Two of these carry the rear spoiler of a toy racing car, so we need 40,000 a year. Children will pick the car up by the spoiler, and the struts must not pull out of the deck.

The deck is a 3 mm plate. Deck, spoiler and struts of one car are cut from the same sheet. Sheets run from 2.8 to 3.2 mm and are sorted by gauge, and each gauge has its own slot widths; those given here are for 3 mm. For each strut it has a slot 2.92 mm wide that runs 5 mm forward from its rear edge. Datum is the floor of that slot at the deck's top face. The spoiler lies level, its underside 26 mm above the datum. Its slot for the strut is 2.92 mm wide and 6.92 mm long fore and aft, centred 14.5 mm behind the datum. The rear axle crosses 9 mm ahead and 17 mm below.

The car weighs 100 g, so each strut lifts 0.5 N. Fitting is by hand and without glue.

Lifting by the spoiler rules out a plain tab pushed down into the deck, which would hold by friction alone. The strut slides in from behind instead. It has a slot 6.25 mm deep from its front edge, which straddles the deck, and a foot that reaches 4 mm below the deck's underside. When the car is lifted level, the foot bears on the wood. If the car hangs nose down from the spoiler, it pulls the strut back along the slot instead. That 0.5 N acts 27.5 mm above the deck's middle and tips the strut, so the two ends of its 6.25 mm slot press on the deck with about 2 N each. At a friction of 0.3 they hold 1.2 N, even without the grip.

Both neighbours' slots suit a 3 mm plate, so it is plywood, laser cut, with 0.08 mm of grip. The strut is 12.5 mm wide fore and aft. It rises straight for 2.7 mm, then leans back to bring its 7 mm tab under the spoiler's slot. The rear of the bend is rounded to 10 mm.

Behind the slot 6.25 mm of wood remains. When the spoiler is held level, the car's weight bends it from ahead. Even if all of that weight sat at the front axle, 130 mm ahead of the datum, 0.5 N would make the deck press on the foot's front end with about 10 N. That loads the wood behind the slot to less than 6 MPa and bends the foot, 4 mm deep, to about 8 MPa, and plywood bears 20 MPa or more. The spoiler itself stays on by friction at the tab.

The part in CadQuery (millimetres):

```python
"""Spoiler strut, drawn flat from the datum: x points to the rear of the car, y up."""

import cadquery as cq

PLY = 3  # as gauged, 2.8 to 3.2: slot widths and tab heights follow it; tab widths stay as they are
FIT = 0.08  # slots are this much tighter than what they grip
SLOT = PLY - FIT
LEAD_IN = 0.4  # on tab ends and slot mouths
STRUT_W = 12.5
STRUT_FOOT, STRUT_KNEE, STRUT_LEAN = 7, 2.7, 14.5
SPOILER_H, SPOILER_TAB = 26, 7


def outline(corners):
    """A flat shape through corners (x, y), one ply thick."""
    return cq.Workplane("XY").polyline(corners).close().extrude(PLY)


def both_sides(half):
    """The corners of a half outline, followed by their mirror images across x = 0."""
    return [*half, *((-x, y) for x, y in reversed(half) if x)]


def tab(width, reach=PLY):
    """A tab that stands out along +y, with its corners led in."""
    return outline(both_sides([(width / 2, 0), (width / 2, reach - LEAD_IN), (width / 2 - LEAD_IN, reach)]))


def half_slot(width, depth):
    """A slot from its floor at the origin to its led-in mouth at y = depth."""
    mouth = width / 2 + LEAD_IN
    return outline(both_sides([(width / 2, 0), (width / 2, depth - LEAD_IN), (mouth, depth), (mouth, depth + PLY)]))


half = STRUT_W / 2
strut = (
    outline([(-half, -STRUT_FOOT), (half, -STRUT_FOOT), (half, STRUT_KNEE), (STRUT_LEAN + half, SPOILER_H),
             (STRUT_LEAN - half, SPOILER_H), (-half, STRUT_KNEE)])
    .edges("|Z")
    .edges(cq.selectors.NearestToPointSelector((half, STRUT_KNEE, PLY / 2)))
    .fillet(10)
    .union(tab(SPOILER_TAB).translate((STRUT_LEAN, SPOILER_H, 0)))
    .cut(half_slot(SLOT, half).rotate((0, 0, 0), (0, 0, 1), 90).translate((0, -PLY / 2, 0)))
)

result = strut
```
